Please design the base of a round robot vacuum; everything else mounts on it. Datum: robot centre, on the floor; x right, y forward, mm.

- Battery 73 x 67 x 20 at (0, 61.5), changed from below.
- Dust bin 140 x 76 at height 68, tapering 1° a side down to 19, at (0, -18); lifts out. Mouth under it: 92 x 12 at (0, 2).
- Wheels 68 across, 18 wide, at (±118, -33). Their arms pivot at y 24.7, height 34, on a 4 pin at x ±88 and a 27.6 sleeve at ±130, and drop 26°.
- Caster stem 4 at (0, 122); its fork is 39 across, up to height 31.
- Side brushes at (±106, 92).
- Bumper: inside radius 167.4; moves 4 back, 3 sideways.
- Top housing: screw points at (±92, 112), (±142, -8), (±108, -88), (±62, -124), height 62.
- Wheel housings: screws at (±136.5, 4), (±81.5, 10), (±100, -76.5), height 34. Brush drives: screws at (±113.9, 74.9), (±87.8, 96.8), (±68.1, 46.8), height 25.1.
- Bumper lugs at (±39.7, 159.4) and (±159.4, 39.7); its two levers pivot at (±50, 137), height 54, with their springs hooked at (±80, 106).
- Main board 124 x 80 at (0, 68), height 43.
- Fan on two posts at (±47, -106), height 33; exhaust foam 96 x 30 x 6, upright at (0, -146).
- UV lamp 102 long at (0, -67), shining down; its inverter at (0, -83).
- Obstacle sensors at radius 146.5, 0°, ±30° and ±60° from straight ahead, height 38. Cliff sensors at radius 144, ±12.5°, and radius 136, ±64°.
- Charging contacts 14 x 18 at (±33, 122), underneath.
- Water tank: clips in from below at (±78, -92) and (±32, -130).

The robot weighs 2.9 kg full and must clear 12. We need 60,000 a year.

One piece has to place bin, battery, wheels and caster to each other, so I mould it in ABS with all wells and posts in it; 60,000 a year pays for the mould.

The floor is a 2.5 mm dish, 12 mm up. From 145 mm radius it slopes up to a rim at 23 mm, which also stiffens it. The rim leaves the bumper 4.3 mm in front and 3.2 mm at the sides, a little more than its travel.

The bin's well tapers by the same 1° as the bin, with 0.3 mm of play at the left and right, 0.15 mm in front and 0.45 mm behind, so the bin centres sideways as it drops in. The gap in front is the smaller because the fan's inlet seal presses the bin forward. The battery bay opens downward and leaves 0.5 to 0.7 mm round the pack and 2 mm over it.

Each wheel well carries the lower halves of the arm's two pivot saddles, so an arm is simply laid in from above.

The eight housing towers are 11 mm across and cored to 7.2 mm from below. That keeps their walls near 2 mm, against sink marks, and lets the screws go up inside them.

CAD program (build123d, mm):

```python
"""Chassis."""

from functools import cache
from math import cos, radians, sin, tan
from build123d import *

WALL = 2.5
THIN = 2.0
DRAFT = 0.6
PILOT, CLEAR, BOSS = 2.3, 3.2, 6.4  # for 2.9 tapping screws
SMALL_PILOT = 1.8
SMALL_BOSS = 4.8
SIDES, MIDDLE = (1, -1), [(0, 0)]  # right and left; a piece's own axis


def both(*points):
    """The points and their twins on the left."""
    return [(side * x, y) for x, y in points for side in SIDES]


def bearing(radius, angle):
    """The point at an angle from straight ahead, clockwise."""
    return radius * sin(radians(angle)), radius * cos(radians(angle))


def lean(height, angle=DRAFT):
    return height * tan(radians(angle))


BUMPER_R = 170
BUMPER_WALL = 2.6
BUMPER_TRAVEL = 4
SIDE_TRAVEL = 3
VENT_XS = (-41, 0, 41)
BRUSH = (106, 92)
FLOOR, DISH_R, RIM, RIM_R = 12, 145, 23, 164.8
BED, RIM_TOP = FLOOR + WALL, RIM + WALL
TOWERS, TOWER_TOP = both((92, 112), (142, -8), (108, -88), (62, -124)), 62
BUMPER_LUGS, LUG_W, LUG_TOP = both(bearing(164.3, 14), bearing(164.3, 76)), 5.2, 31
FRONT_SHOE, SIDE_SHOE, SHOE_W, RAMP, FENCE_TOP = (60, 146.6), (148.4, 55), 2, 30, 41  # the shoes' inner ends
BATTERY_Y, BATTERY_SIZE, BATTERY_ROOF = 61.5, (73, 67, 20), 36
DOOR_SIZE = (100, 73)
DOOR_SCREWS = both((45, BATTERY_Y))
PLUG_BAY = (36, 46.6, 69, 93)
PLUG_ROOF = 28
BATTERY_PLUG = (42.6, 77)
PLUG_SIZE = (5.8, 9.8)
CASTER = (0, 122)
CASTER_ROOF = 31
CASTER_BOSS_TOP = 49
PADS = both((33, 122))
PAD_SIZE = (14, 18)
PAD_SHEET = 0.4
PAD_LEG = 6
CLIFF_SPOTS = ((144, 12.5), (144, -12.5), (136, 64), (136, -64))  # radius, bearing; the front pair is 28.6 ahead of the caster's roller, which trails its stem by 10
CLIFF_SEAT = 20.5
POD_BLOCK = (2.7, 13.7, -3.4, 2.2)
OBSTACLE_ANGLES, OBSTACLE_R, OBSTACLE_SEAT, OBSTACLE_W = (0, 30, -30, 60, -60), 146.5, 38, 20
MOUTH_Y = 2
MOUTH_SIZE = (92, 12)
MOUTH_SCREWS = both((30, -13.5), (58, 11))
UV_Y = -67
UV_SCREWS = both((58, -67))
UV_SEAT = 20
INVERTER_SCREWS = both((24, -83))
TANK_CLIPS = both((78, -92), (32, -130))
CLIP_W = 12
MAIN_Z = 43
MAIN_SCREWS, MAIN_RESTS = both((32, 44), (32, 88)), both((50, 40), (50, 78))
LEVER_PIVOT = (50, 137)
LEVER_Z = 57
LEVER_HUB = 54
SPRING_POST = (80, 106)
LEVER_STOP = (56.9, 115)  # a lever rests here, and doesn't follow a bumper that moves away from it
PEG_D = 3
PEG_TOP = 71.5
PINION = 12
WHEEL_STAGES = ((0.5, 48), (0.7, 46), (0.8, 44))  # module, teeth of the wheel
GEAR_XS = [sum(m * (PINION + z) / 2 for m, z in WHEEL_STAGES[: k + 1]) for k in range(3)]
ARM = GEAR_XS[-1]
WHEEL_D = 68
AXLE_Y = -33
AXLE_Z, PIVOT_Y = WHEEL_D / 2, AXLE_Y + ARM
SLEEVE_D = 27.6
WELL = (89, 129, -69, 41.5)
HOOD_SCREWS = ((136.5, 4), (81.5, 10), (100, -76.5))
BRUSH_MODULE = 0.5
BRUSH_TEETH = 40
DRIVE_ANGLE = 230
BRUSH_PITCH = BRUSH_MODULE * (PINION + BRUSH_TEETH) / 2
DRIVE_EAR = 25.1
DRIVE_SCREWS = ((8, 17), (8, -17), (3 * BRUSH_PITCH + 20, 0))
BIN_Y, BIN_SIZE, BIN_BOTTOM, BIN_TOP, BIN_DRAFT, WELL_TOP = -18, (140, 76), 19, 68, 1, 44
BIN_KEY = (BIN_SIZE[0] / 2, BIN_Y + 22)
KEY_BOTTOM = 30
MOUTH_SEAL = 3
SEAL_LAND = BIN_BOTTOM - 0.7 * MOUTH_SEAL
FAN = (0, -106)
FAN_MOUNTS = both((47, 0))
VOLUTE_FLOOR = 35
FOAM_Y, FOAM_SIZE, FOAM_Z = -146, (96, 30, 6), 24
STEM_D = 4


def rect(x0, x1, y0, y1, r=0):
    with BuildSketch() as s, Locations(((x0 + x1) / 2, (y0 + y1) / 2)):
        RectangleRounded(abs(x1 - x0), abs(y1 - y0), r) if r else Rectangle(abs(x1 - x0), abs(y1 - y0))
    return s.sketch


def panel(w, h, at=(0, 0), r=0):
    return rect(at[0] - w / 2, at[0] + w / 2, at[1] - h / 2, at[1] + h / 2, r)


def outline(*points, r=0):
    with BuildSketch() as s:
        Polygon(*points, align=None)
        if r:
            fillet(s.vertices(), r)
    return s.sketch


def discs(points, d):
    with BuildSketch() as s, Locations(*points):
        Circle(d / 2)
    return s.sketch


def slot(a, b, d):
    run = Vector(*b) - Vector(*a)
    with BuildSketch() as s:
        SlotCenterPoint(Vector(*a) + run / 2, b, d)
    return s.sketch


def profile(points):
    """A closed outline; a third number makes the way to that point an arc of that radius."""
    with BuildSketch() as s:
        with BuildLine():
            for a, b in zip(points, [*points[1:], points[0]]):
                RadiusArc(a[:2], b[:2], b[2]) if len(b) > 2 else Line(a[:2], b[:2])
        make_face()
    return s.sketch


def union(*sketches, less=()):
    with BuildSketch() as s:
        for sketch in sketches:
            add(sketch)
        for sketch in less:
            add(sketch, mode=Mode.SUBTRACT)
    return s.sketch


def pad(sketch, z0, z1, draft=DRAFT, mode=Mode.ADD, on=Plane.XY):
    """Extrudes a sketch from z0 to z1; it narrows by the draft as it goes."""
    with BuildPart() as prism:
        extrude(sketch, abs(z1 - z0), dir=(0, 0, 1), taper=draft)
    rises = prism.part.center().Z > 0
    solid = prism.part if rises == (z1 > z0) else prism.part.mirror(Plane.XY)
    add(solid.moved(on.location * Pos(0, 0, z0)), mode=mode)


def pocket(sketch, z0, z1, draft=DRAFT, on=Plane.XY):
    pad(sketch, z0, z1, draft, Mode.SUBTRACT, on)


def boss(points, d, z0, z1, draft=DRAFT, mode=Mode.ADD, on=Plane.XY):
    """Round bosses, d across at z0."""
    h, way = abs(z1 - z0), Rot(0 if z1 > z0 else 180, 0, 0)
    with Locations(*[on.location * Pos(x, y, (z0 + z1) / 2) * way for x, y in points]):
        Cone(d / 2, d / 2 - lean(h, draft), h, mode=mode) if draft else Cylinder(d / 2, h, mode=mode)


def bore(points, d, z0, z1, draft=0, on=Plane.XY):
    boss(points, d, z0, z1, draft, Mode.SUBTRACT, on)


def spun(points, at=(0, 0), arc=360, start=0, mode=Mode.ADD):
    """Revolves an (r, z) profile about an upright axis."""
    section = profile(points).moved(Pos(*at) * Rot(0, 0, start) * Plane.XZ.location)
    revolve(section, Axis((*at, 0), (0, 0, 1)), arc, mode=mode)


def on_arc(radius, angle):
    """A place on the front arc, with its y pointing outward."""
    return Rot(0, 0, -angle) * Pos(0, radius)


def spot(place, x=0, y=0, z=0):
    return tuple((place * Pos(x, y, z)).position)


def drive_place(side):
    return Pos(side * BRUSH[0], BRUSH[1]) * Rot(0, 0, DRIVE_ANGLE if side > 0 else 180 - DRIVE_ANGLE)


def grown(box, by):
    x0, x1, y0, y1 = box
    return x0 - by, x1 + by, y0 - by, y1 + by


def sided(box, side):
    return side * box[0], side * box[1], *box[2:]


ACROSS = Plane.YZ  # sketch (y, z), extruded along x
DRIVE_BOSSES = [spot(drive_place(side), *p)[:2] for side in SIDES for p in DRIVE_SCREWS]
CLIFFS, CLIFF_PLACES = [bearing(*at) for at in CLIFF_SPOTS], [on_arc(*at) for at in CLIFF_SPOTS]
OBSTACLES = [bearing(OBSTACLE_R, a) for a in OBSTACLE_ANGLES]
FAN_POSTS = [(FAN[0] + x, FAN[1] + y) for x, y in FAN_MOUNTS]


def bin_outline(z, gap=0, r=8):
    grow = gap - lean(BIN_TOP - z, BIN_DRAFT)
    return panel(BIN_SIZE[0] + 2 * grow, BIN_SIZE[1] + 2 * grow, (0, BIN_Y), r + grow)


def battery_outline(gap):
    return panel(BATTERY_SIZE[0] + 2 * gap, BATTERY_SIZE[1] + 2 * gap, (0, BATTERY_Y), 2 + gap)


def mouth_outline(gap):
    return panel(MOUTH_SIZE[0] + 2 * gap, MOUTH_SIZE[1] + 2 * gap, (0, MOUTH_Y), 3 + gap)


def key_groove():
    """Takes the rib that lets the bin in one way round only."""
    return panel(6.4, 3.4, BIN_KEY)


@cache
def chassis_underside():
    """The room below the chassis: its dish, wells, screw towers and cored posts."""
    with BuildPart() as air:
        spun([(0, FLOOR), (DISH_R, FLOOR), (DISH_R + 10, RIM), (260, RIM), (260, -20), (0, -20)])
        bore(both(BRUSH), 31.6, RIM, FLOOR, 1)
        pad(panel(*DOOR_SIZE, (0, BATTERY_Y), 4), FLOOR, FLOOR + THIN, 0)
        pad(battery_outline(0.7), FLOOR + THIN, BATTERY_ROOF)
        pad(rect(*grown(PLUG_BAY, 0.1)), FLOOR + THIN, PLUG_ROOF)
        boss(DOOR_SCREWS, SMALL_PILOT, FLOOR + THIN, 20.5, 0)
        boss(MOUTH_SCREWS, SMALL_PILOT, FLOOR, 18, 0)
        boss([CASTER], 42.6, FLOOR, CASTER_ROOF, 1)
        boss(TOWERS, 7.2, FLOOR - 1, TOWER_TOP - THIN)
        boss(both(LEVER_PIVOT), 5, FLOOR - 1, 50.5)
        boss(both(SPRING_POST), 4.4, FLOOR, 54)
        boss(both(LEVER_STOP), 4.4, FLOOR, LEVER_Z + 1)
        boss(OBSTACLES, 3.4, FLOOR - 1, 30)
        boss(both(*HOOD_SCREWS), 3.4, FLOOR, 23.5)
        boss(FAN_POSTS, 4, FLOOR, 30)
    return air.part


def chassis_wells():
    """Wells for bin, battery and caster, and the sill, channels and ribs that back the exhaust foam."""
    w, h, t = FOAM_SIZE
    with BuildPart() as wells:
        pad(bin_outline(WELL_TOP, 2.4), BED, WELL_TOP)
        pocket(bin_outline(WELL_TOP, 0.3).moved(Pos(0, -0.15)), WELL_TOP, BED, BIN_DRAFT)  # the inlet seal presses the bin forward
        pocket(key_groove(), WELL_TOP, KEY_BOTTOM - 1)
        pad(mouth_outline(5.2), BED, SEAL_LAND, 0)
        pad(union(*[panel(1.6, 50, (x, BIN_Y - 6)) for x in (-59, 59)]), BED, BIN_BOTTOM)
        pad(panel(DOOR_SIZE[0] + 4, DOOR_SIZE[1] + 4, (0, BATTERY_Y), 6), BED, BED + THIN, 0)
        pad(battery_outline(2.9), BED, BATTERY_ROOF + WALL)
        pad(rect(*grown(PLUG_BAY, 2.3), 2), BED, PLUG_ROOF + WALL)
        boss([CASTER], 47, BED - 1, CASTER_ROOF + WALL, 1)
        boss([CASTER], 9, CASTER_ROOF + WALL, CASTER_BOSS_TOP)
        with BuildPart():
            pad(panel(w + 2, THIN, (0, FOAM_Y)), BED - 1, FOAM_Z)
            pad(union(*[panel(8.5, t + 5.6, (side * (w / 2 - 1.75), FOAM_Y)) for side in SIDES]), BED - 1, FOAM_Z + h)
            pocket(panel(w - 0.6, t + 0.6, (0, FOAM_Y)), FOAM_Z + h, FOAM_Z)
        pad(union(*[panel(2.4, 4, (side * VENT_XS[2] / 2, FOAM_Y - t / 2 - 2)) for side in SIDES]), BED - 1, FOAM_Z + h)
    return wells.part


def chassis_posts():
    """Towers, posts and screw bosses, with the ribs between them."""
    with BuildPart() as posts:
        with BuildPart():
            boss(TOWERS, 11, BED - 1, TOWER_TOP + 1.5)
            bore(TOWERS, BOSS + 0.2, TOWER_TOP + 1.5, TOWER_TOP)
            boss(FAN_POSTS, 8, BED, VOLUTE_FLOOR - 2)
            boss(FAN_POSTS, 4.5, VOLUTE_FLOOR - 2, VOLUTE_FLOOR + 4, 0)
            ends = zip(both((62, -124), (108, -88), (62, -124)), both((108, -88), (118, -70.2), (47, -106)))
            pad(union(*[slot(a, b, 1.6) for a, b in ends]), BED, 20)
        with BuildPart():
            boss(both(LEVER_PIVOT), 8.8, BED - 1, LEVER_HUB)
            boss(both(LEVER_PIVOT), 4.5, LEVER_HUB, LEVER_Z + 3.3, 0)
            boss(both(LEVER_STOP), 8, BED, LEVER_Z + 3)
            boss(both(SPRING_POST), 8, BED, 56)
            boss(both(SPRING_POST), PEG_D + 0.1, 56, PEG_TOP)
            boss(OBSTACLES, 6.6, BED - 1, OBSTACLE_SEAT)
            boss(both(*HOOD_SCREWS), 7, BED, AXLE_Z)
            boss(DRIVE_BOSSES, BOSS, BED, DRIVE_EAR)
        with BuildPart():
            boss(MAIN_SCREWS, SMALL_BOSS + 0.4, BATTERY_ROOF + WALL, MAIN_Z)
            boss(MAIN_RESTS, 3.6, BED, MAIN_Z)
            boss(CLIFFS, SMALL_BOSS, BED - 1, CLIFF_SEAT)
            boss(UV_SCREWS + INVERTER_SCREWS, SMALL_BOSS, BED, UV_SEAT)
            boss(DOOR_SCREWS, SMALL_BOSS + 0.4, BED + THIN, 22)
            boss(MOUTH_SCREWS, SMALL_BOSS, BED, 18)
    return posts.part


def chassis_holes():
    lamp_slots = [panel(4, 7, (x, UV_Y), 1) for x in range(-36, 37, 6)]  # too narrow for a child's finger
    pad_slots = [panel(PAD_LEG, PAD_SHEET, (x, y + side * (PAD_SIZE[1] - PAD_SHEET) / 2)) for x, y in PADS for side in SIDES]
    clip_slots = [panel(4, CLIP_W + 1, (x - (1.2 if x > 0 else -1.2), y)) for x, y in TANK_CLIPS]
    with BuildPart() as holes:
        boss(TOWERS, CLEAR, TOWER_TOP, TOWER_TOP - THIN, 0)
        boss(both(LEVER_PIVOT), SMALL_PILOT, LEVER_Z + 3.3, 53, 0)
        boss(both(*HOOD_SCREWS), PILOT, AXLE_Z, 25.5, 0)
        boss(DRIVE_BOSSES, PILOT, DRIVE_EAR, BED, 0)
        boss(FAN_POSTS, SMALL_PILOT, VOLUTE_FLOOR + 4, 32, 0)
        boss(OBSTACLES, SMALL_PILOT, OBSTACLE_SEAT, 31.7, 0)
        boss(MAIN_SCREWS, SMALL_PILOT, MAIN_Z, BATTERY_ROOF + 1.3, 0)
        boss(CLIFFS + UV_SCREWS + INVERTER_SCREWS, SMALL_PILOT, CLIFF_SEAT, BED - 0.5, 0)
        boss([CASTER], STEM_D + 0.2, CASTER_BOSS_TOP, CASTER_ROOF, 0)
        pad(panel(PLUG_SIZE[0] + 0.1, PLUG_SIZE[1] + 0.1, BATTERY_PLUG), PLUG_ROOF + WALL, PLUG_ROOF, 0)
        boss(both(BRUSH), 11.4, BED, FLOOR, 0)
        pad(union(*[rect(*sided(grown(POD_BLOCK, 0.15), side)).moved(place) for place in CLIFF_PLACES for side in SIDES]), CLIFF_SEAT, FLOOR, 0)
        pad(mouth_outline(1.8), SEAL_LAND, FLOOR, 0)
        pad(union(*lamp_slots, *pad_slots, *clip_slots), BED, FLOOR, 0)
    return holes.part


@cache
def make_chassis():
    with BuildPart() as chassis:
        # Dish, with a rim that leaves the bumper its travel
        with BuildSketch() as rim:
            with Locations((0, SIDE_TRAVEL - BUMPER_TRAVEL - 0.1)):
                Circle(BUMPER_R - BUMPER_WALL - SIDE_TRAVEL - 0.2)
            add(rect(-180, 180, -180, -6), mode=Mode.SUBTRACT)
            add(union(discs(MIDDLE, 2 * RIM_R), less=[rect(-180, 180, -6, 180)]))
        extrude(rim.sketch.moved(Pos(0, 0, FLOOR - 1)), RIM_TOP - FLOOR + 1)
        spun([(0, BED), (DISH_R - 1.1, BED), (DISH_R + 8.9, RIM_TOP), (0, RIM_TOP)], mode=Mode.SUBTRACT)
        bore(both(BRUSH), 27, RIM_TOP, BED, 1)
        spun([(154.2, RIM_TOP), (156.4, RIM_TOP), (156.2, FENCE_TOP), (154.4, FENCE_TOP)], arc=160, start=10)
        pocket(union(*[panel(OBSTACLE_W + 0.4, 12, (0, 154)).moved(Rot(0, 0, -a)) for a in OBSTACLE_ANGLES]), FENCE_TOP, OBSTACLE_SEAT, 0)
        bumper_ways()
        # Wheel wells, with the lower halves of the arms' saddles
        x0, x1, y0, _ = grown(WELL, -0.4)
        opening = ((x0, y0), (x1, y0), (x1, 10), (108.5, 10), (108.5, 26), (x0, 26))
        for side in SIDES:
            pocket(rect(*sided(WELL, side), 2), AXLE_Z, BED)
            with BuildPart():
                pad(rect(*sided(grown(WELL, THIN + 0.2), side), 4), BED - 1, AXLE_Z)
                pocket(rect(*sided(WELL, side), 2), AXLE_Z, BED)
                arm_saddles(side)
        pocket(union(*[outline(*[(side * x, y) for x, y in opening], r=2) for side in SIDES]), BED, FLOOR - 1, 0)
        add([chassis_wells(), chassis_posts()])
        add(chassis_underside(), mode=Mode.SUBTRACT)
        add(chassis_holes(), mode=Mode.SUBTRACT)
    return chassis.part


def bumper_ways():
    """Notches for the bumper's lugs, gaps in the fence for its shoes, and the stops whose ramps centre it."""
    half, play = LUG_W / 2, SIDE_TRAVEL + 0.4
    for x, y in BUMPER_LUGS:
        ahead = y > abs(x)
        notch = (abs(x) - half - play, abs(x) + half + play if ahead else 180, y - half - BUMPER_TRAVEL, 180 if ahead else y + half + 1.5)
        pocket(rect(*sided(notch, 1 if x > 0 else -1), 1.5), RIM_TOP, FLOOR - 1, 0)
    x, y = SIDE_SHOE[0], SIDE_SHOE[1] + SHOE_W / 2
    gaps = (FRONT_SHOE[0] - play - 2, FRONT_SHOE[0] + play + 2, 130, 160), (135, 160, y - BUMPER_TRAVEL - 4, y + 1)
    pocket(union(*[rect(*sided(gap, side)) for gap in gaps for side in SIDES]), RIM_TOP, FENCE_TOP + 1, -DRAFT)
    stop = [(x - play, y - lean(play, RAMP)), (x, y), (x + 5, y), (x + 4.2, y + 2.2), (x - play - 1.6, y + 2.2)]
    for side in SIDES:
        pad(outline(*[(side * u, v) for u, v in stop]), RIM_TOP, LUG_TOP - 0.5)


def arm_saddles(side):
    pivot = [(PIVOT_Y, AXLE_Z)]
    bore(pivot, 4.2, side * (WELL[0] - 3), side * (WELL[0] + 1), on=ACROSS)
    bore(pivot, SLEEVE_D + 0.3, side * (WELL[1] - 1), side * (WELL[1] + 3), on=ACROSS)


result = make_chassis()
```
